One half of the strap that holds a patient's instep on the foot plate of a gait trainer, it is fixed by an M4 thumb screw with a 12 mm washer at an ear 60 mm from the sole's middle line. The foot under it is up to 83 mm wide and 68 mm high over a 2 mm sole, with 25 mm more to let out, and an equal half from the opposite ear closes over it by hook and pile. Swinging the limb pulls about 40 N in each half; staff open it by hand many times a day, and 60 are needed a year.

A strap that is opened all day should need no buckle, so this half is pile-faced webbing, 25 mm wide and 1.5 mm thick, cut to length.

A flat tab of 24 mm lies on the ear, with a 4.5 mm hole 11 mm from its end; the washer then keeps 5 mm of webbing beyond its rim. From there the strap turns up beside the foot, rises 23 mm and follows an arch of 41.5 mm inner radius through 150°.

With an equal half from the other side, the two overlap over 120° of the arch, about 88 mm. Let out by 25 mm, 63 mm remain, or 16 cm² of closure. The 40 N pull then loads it with 2.5 N/cm², in shear, where hook and pile hold best.

The model, in CadQuery:

```python
"""Foot strap, from the tab's outer end: x runs across the foot, with the sole's middle line at x = 71; y is up from the ear, and the width lies between z = 0 and -25."""

import math
import cadquery as cq

WEB_T = 1.5
CLEAR = {3: 3.4, 4: 4.5, 5: 5.5, 6: 6.6, 8: 9}
STRAP_TAB = 11
FOOT_STRAP_W = 25
INSTEP_ARCH = ((23, 0), (-150, 41.5))  # as set, 68 over the sole; lets out by 25

TAB_L, TAB_BEND, END_L, CORNER_R = 24, 4, 2, 1.5

rise = INSTEP_ARCH[0][0]
turn, arch_r = INSTEP_ARCH[1]
bend_r = TAB_BEND + WEB_T
side_x = TAB_L + bend_r
arch_x, arch_y = side_x + arch_r, bend_r + rise
heading = 90 + turn  # of the last run
end_angle = math.radians(180 + turn)

result = (
    cq.Workplane("XY")
    .lineTo(TAB_L, 0)
    .tangentArcPoint((side_x, bend_r), relative=False)
    .lineTo(side_x, arch_y)
    .tangentArcPoint((arch_x + arch_r * math.cos(end_angle), arch_y + arch_r * math.sin(end_angle)), relative=False)
    .polarLine(END_L, heading)
    .polarLine(WEB_T, heading + 90)
    .polarLine(END_L, heading + 180)
    .tangentArcPoint((side_x - WEB_T, arch_y), relative=False)
    .lineTo(side_x - WEB_T, bend_r)
    .tangentArcPoint((TAB_L, WEB_T), relative=False)
    .lineTo(0, WEB_T)
    .close()
    .extrude(-FOOT_STRAP_W)
    # the corners of both ends: the only edges as short as the webbing is thick
    .edges(cq.selectors.LengthNthSelector(0))
    .fillet(CORNER_R)
    .faces("<Y")
    .workplane(origin=(STRAP_TAB, 0, -FOOT_STRAP_W / 2))
    .hole(CLEAR[4])
)
```
